Design the structural core of a desktop 3D printer's base, 300,000 a year, for indoor use inside plastic covers. Datum: floor under the bed rail's centre line, at the base's rear edge; x forward, y right as seen from the front, z up, in mm.

- Bed rail: 24 wide, x 35 to 292, underside z 55, M4 screws every 40 from x 72. It needs a straight side reference.
- Column: 50 square at (47.5, 120), foot z 48.8, M4 threads at ±17.5, 3 mm reamed holes at (66, 120) and (38.5, 98.5). It brings 3 N·m toward the rail and 1 N·m forward.
- Column motor's plate: 62.6 by 44, top z 40.5, M3 at ±26.5 by ±12 about the column. The motor, 42 square, hangs from it down to z 4.5.
- Bed's motor: x 266 to 308, y −12 to 28, up to z 46.5.
- Under the rail at z 47, y 0: belt tensioner, M3 at x 38 and 56; motor bracket, M3 at x 247 and 259. The tensioner's 65 N spring bears at x 41, y −20, z 25.5.
- Rail caps: M2.5 at x 28 and 299, y ±6.5.
- Bottom cover: 2.9 screws at x 92, 132, 172, 212, y 0, z 34. Its upper face is at z 4.
- Top cover: its inside is at z 51.8 beside the rail, and at z 42.8 between rail and column.
- Earth: M4 at (54, 48), z 35.5.
- Cables cross at y 42 to 76, below z 13. The column motor's lead leaves forward at y 120, z 8.

Rail and column must stay square to each other, so one piece carries both. At this volume I die-cast it in A380 and machine both seats, the dowel holes and the threads in one set-up.

An inverted channel, 30 mm wide at its foot, carries the rail. Its roof is 3.2 mm thick along the middle, with cross ribs and bosses under the rail screws. A machined shoulder at y 12 stands 1.5 mm above the seat and sets the rail's direction.

A bridge 33 mm wide joins the channel to the column's hollow pedestal. Being open below, it would twist easily under the arm's forward moment, so 2 mm ribs cross diagonally under its 3 mm roof. The pedestal's top is 4.3 mm thick; the column's screws come from below, and two pressed dowels set its position.

The channel's side walls are cut away at both ends for motor and tensioner, and an arch lets the cables through. The walls have draft and the hollows open downward, so the main shape needs no slides.

The model, in CadQuery:

```python
"""Base frame."""

import math
import cadquery as cq

DRAFT = 0.6
CAST_DRAFT = 1.5
SHUT_OFF = 3.5  # the lean of edges along which cavity and core shut on each other
PITCH = {2: 0.4, 2.5: 0.45, 3: 0.5, 4: 0.7, 6: 1}
CLEAR = {2: 2.4, 2.5: 2.9, 3: 3.4, 4: 4.5}
DOWEL_D = 3
REAMED_FIT = 0.02
LEAD_IN = 0.3
RIM_Z = 4
BASE_WALL = 2.2
BASE_TOP = 54
MID_TOP = 45
LOBE_TOP = 51
POST_Z = 34  # where the posts for the bottom cover's screws end
FRAME_POSTS = [(92 + 40 * k, 0) for k in range(4)]
BRIDGE_X, BRIDGE_Y, BRIDGE_WALL, BRIDGE_RIB, CABLE_GAP, EARTH_AT = (37.5, 70.5), (14.8, 92.2), 3, 2, (42, 76, 13), (54, 48)  # gap: from, to, top
MGW12H_RAIL_W = 24
SEAT_Z, DECK_Z, SEAT_X, SEAT_W = 55, 47, (22, 305), 22
Y_RAIL, Y_RAIL_HOLES = (35, 292), [72 + 40 * k for k in range(6)]
SHOULDER_X, SHOULDER_Y, SHOULDER_H = (40, 287), 13.7, 1.5  # the rail's reference edge
CAP_SCREWS = [(-7, -6.5), (-7, 6.5)]
Y_BELT_Z = 25.5
BRACKET_SCREWS = [(247, 0), (259, 0)]
TENSION_SCREWS = [(38, 0), (56, 0)]
TENSION_SPRING = (28, 41.2, -20)
COLUMN_AT = (47.5, 120)
COLUMN_Z = LOBE_TOP - BASE_WALL
PORTS, COLUMN_DOWELS = [(x, y) for x in (-17.5, 17.5) for y in (-17.5, 17.5)], [(18.5, 0), (-9, -21.5)]
Z_MOTOR_Z, Z_PLATE_T, Z_PLATE_SCREWS = 38.5, 2, [(x, y) for x in (-26.5, 26.5) for y in (-12, 12)]


def around(middle, size):
    """A pair of edges about their middle."""
    return middle - size / 2, middle + size / 2


def block(x, y, z, draft=0, r=0):
    """A rectangle between two pairs of edges, extruded from z[0] to z[1]; it narrows by the draft."""
    outline = cq.Sketch().rect(x[1] - x[0], y[1] - y[0])
    if r:
        outline = outline.vertices().fillet(r)
    origin = (sum(x) / 2, sum(y) / 2, z[0])
    return cq.Workplane("XY", origin=origin).placeSketch(outline).extrude(z[1] - z[0], taper=draft)


def discs(places, d, z, draft=0):
    """Round posts or holes, extruded from z[0] to z[1]; they narrow by the draft."""
    return cq.Workplane("XY", origin=(0, 0, z[0])).pushPoints(places).circle(d / 2).extrude(z[1] - z[0], taper=draft)


def turned(profile):
    """A profile of (radius, height), revolved about the Z axis."""
    return cq.Workplane("XZ").polyline(profile).close().revolve(360, (0, 0, 0), (0, 1, 0))


RAIL_CAP_SCREWS = [(Y_RAIL[0] + x, y) for x, y in CAP_SCREWS] + [(Y_RAIL[1] - x, y) for x, y in CAP_SCREWS]
Z_PLATE_AT = [(COLUMN_AT[0] + x, COLUMN_AT[1] + y) for x, y in Z_PLATE_SCREWS]
COLUMN_SCREWS = [(COLUMN_AT[0] + x, COLUMN_AT[1] + y) for x, y in PORTS]
PEDESTAL_Z, BRIDGE_TOP = COLUMN_Z - 4.3, MID_TOP - BASE_WALL - 0.3


def bridge_cells():
    """The hollows between two crosses of ribs, which keep the bridge from twisting."""
    x, half, (start, end) = sum(BRIDGE_X) / 2, (BRIDGE_X[1] - BRIDGE_X[0]) / 2 - BRIDGE_WALL, BRIDGE_Y
    bay = (end - start) / 4
    slant = math.atan2(half, bay)
    dx, dy = BRIDGE_RIB / 2 / math.cos(slant), BRIDGE_RIB / 2 / math.sin(slant)
    sides = [[(x + side * half, y - bay + dy), (x + side * dx, y), (x + side * half, y + bay - dy)] for y in (start + bay, end - bay) for side in (-1, 1)]
    ends = [[(x - half + dx, y), (x + half - dx, y), (x, y + way * (bay - dy))] for y, way in ((start, 1), (end, -1))]
    return [*sides, *ends, [(x, start + bay + dy), (x + half - dx, start + 2 * bay), (x, end - bay - dy), (x - half + dx, start + 2 * bay)]]


def frame_casting():
    # the rail's channel, the bridge and the column's pedestal
    deck_top = BASE_TOP - BASE_WALL
    frame = (
        block((SEAT_X[0] - 1.3, SEAT_X[1] + 1.3), (-15, 15), (RIM_Z, deck_top), CAST_DRAFT, 3)
        .union(block(SEAT_X, (-SEAT_W / 2, SEAT_W / 2), (deck_top, SEAT_Z), CAST_DRAFT, 2))
        .union(block(SHOULDER_X, (9, SHOULDER_Y), (deck_top, SEAT_Z), CAST_DRAFT))
        .union(block((SHOULDER_X[0] + 0.2, SHOULDER_X[1] - 0.2), (MGW12H_RAIL_W / 2, SHOULDER_Y - 0.1), (SEAT_Z, SEAT_Z + SHOULDER_H)))
        .union(block(BRIDGE_X, (11, 97), (RIM_Z, BRIDGE_TOP), 1).faces(">Z").edges().fillet(2))
        .union(block(around(COLUMN_AT[0], 71), around(COLUMN_AT[1], 56), (RIM_Z, COLUMN_Z), CAST_DRAFT, 6))
        .union(block((40.8, 45.8), (TENSION_SPRING[2] - 4.4, -13), (RIM_Z, Y_BELT_Z + 4.5), CAST_DRAFT))  # the tension spring's seat
        .cut(block((28, 245), (-12, 12), (RIM_Z, DECK_Z), CAST_DRAFT))
        .cut(block((10, 35.5), (-20, 20), (RIM_Z, DECK_Z), SHUT_OFF))
        .cut(block((237, 320), (-20, 20), (RIM_Z, DECK_Z), SHUT_OFF))
        .cut(block((SEAT_X[0] + 10, SEAT_X[1] - 10), (-8, 8), (DECK_Z, deck_top), 3, 2).faces(">Z").edges().fillet(1))
    )
    for cell in bridge_cells():
        outline = cq.Sketch().polygon([*cell, cell[0]]).vertices().fillet(1.5)
        hollow = cq.Workplane("XY", origin=(0, 0, RIM_Z)).placeSketch(outline).extrude(BRIDGE_TOP - BRIDGE_WALL - RIM_Z, taper=1)
        frame = frame.cut(hollow.faces(">Z").edges().fillet(0.6))
    frame = (
        frame.cut(block((BRIDGE_X[0] - 3, BRIDGE_X[1] + 3), CABLE_GAP[:2], (RIM_Z, CABLE_GAP[2]), 8))
        .cut(block(around(COLUMN_AT[0], 65), around(COLUMN_AT[1], 50), (RIM_Z, PEDESTAL_Z), CAST_DRAFT, 3).faces(">Z").edges().fillet(1))
        .cut(block((77, 85), (113, 127), (RIM_Z, 16), 3))
    )
    for x in Y_RAIL_HOLES[1:-1]:
        frame = frame.union(block(around(x, 3.2), (-13, 13), (deck_top, 28), CAST_DRAFT))
    frame = (
        frame.union(block(around(Y_RAIL_HOLES[0], 4), (-13.5, 13.5), (deck_top, 10), 1))
        .union(discs([(x, 0) for x in Y_RAIL_HOLES[:-1]], 7.6, (deck_top, DECK_Z - 3), 3))
        .union(discs([(Y_RAIL_HOLES[-1], 0)], 7.6, (deck_top, DECK_Z), 3))
        .union(discs(TENSION_SCREWS + BRACKET_SCREWS, 7, (deck_top, DECK_Z), 3))
        .union(discs(FRAME_POSTS, 7, (deck_top, POST_Z), CAST_DRAFT))
        .cut(discs(FRAME_POSTS, 2.5, (POST_Z, POST_Z + 9.5), DRAFT))
    )
    for x, y in Z_PLATE_AT:
        middle = x + math.copysign(1.2, x - COLUMN_AT[0])
        frame = frame.union(block(around(middle, 9.4), around(y, 7), (PEDESTAL_Z + 1, Z_MOTOR_Z + Z_PLATE_T), 3, 2))
    return (
        frame.union(discs([EARTH_AT], 9, (BRIDGE_TOP - 2, 35.5), 3))
        .cut(discs([COLUMN_AT], 24, (COLUMN_Z, PEDESTAL_Z), 3))
    )


def blind_tapped(d, depth):
    """A tapped hole has the thread's major diameter, a blind one ends in the drill's point."""
    r, core = d / 2, (d - PITCH[d]) / 2
    drill_depth = depth + 3 * PITCH[d]
    return turned([(0, 0), (r, 0), (r, -depth), (core, -depth), (core, -drill_depth), (0, -drill_depth - 0.6 * core)])


def reamed(d, depth):
    r, sink = d / 2, round(d + 2 * LEAD_IN, 1) / 2
    return turned([(0, 0), (sink, 0), (r, r - sink), (r, -depth), (0, -depth)])


frame = (
    frame_casting()
    .cut(discs([(Y_RAIL_HOLES[-1], 0)], 4, (SEAT_Z, DECK_Z)))
    .cut(discs(TENSION_SCREWS + BRACKET_SCREWS, 3, (SEAT_Z, DECK_Z)))
    .cut(discs(RAIL_CAP_SCREWS, 2.5, (SEAT_Z, DECK_Z)))
    .cut(discs(Z_PLATE_AT, 3, (COLUMN_Z, Z_MOTOR_Z + Z_PLATE_T)))
    .cut(discs(COLUMN_SCREWS, CLEAR[4], (COLUMN_Z, PEDESTAL_Z)))
    .cut(discs([EARTH_AT], 4, (BRIDGE_TOP, 35.5)))
)
for x in Y_RAIL_HOLES[:-1]:
    frame = frame.cut(blind_tapped(4, 7).translate((x, 0, SEAT_Z)))
for x, y in COLUMN_DOWELS:
    dowel = reamed(DOWEL_D - REAMED_FIT, COLUMN_Z - PEDESTAL_Z)
    frame = frame.cut(dowel.translate((COLUMN_AT[0] + x, COLUMN_AT[1] + y, COLUMN_Z)))

result = frame
```
